- Carries 8.3 W from a controller chip to the heat sink above it, with no more than 5 K lost on the way.
- The chip's lid is flat and 22 mm square. The sink's underside is flat aluminium, larger than the lid on all sides.
- Two springs press the sink down with 25.6 N in all. The sink floats, and up to 1.8 mm of height is free between the faces.
- The pad is put on the sink first and must stay there while the sink is turned over and fitted.
- Server air up to 55 °C; the chip may reach 110 °C.
- Needed: 50,000 a year.

The two faces are never quite parallel, so the joint needs something soft that fills the error under a light load. A ceramic-filled silicone gel does this, and its own tack holds it to the sink.

The pad is 21 mm square, which leaves 0.5 mm of lid on each side for placing it by hand. Over that area the springs give 25.6 / 441 = 0.058 MPa, enough to squeeze the gel by about a tenth.

It is 0.5 mm thick, so about 0.45 mm as fitted. At 3 W/mK the loss is 8.3 × 0.00045 / (3 × 0.000441) = 2.8 K. A pad of 1 mm, squeezed alike, would lose 5.6 K and miss the limit.

It is cut from sheet with a steel-rule die, with corners of 1 mm radius.

The model, in OpenSCAD:

```openscad
// Thermal pad.

$fn = 96;

PAD = 21;
PAD_R = 1;
PAD_T = 0.5;

linear_extrude(height = PAD_T)
    offset(r = PAD_R)
        square(PAD - 2 * PAD_R, center = true);
```
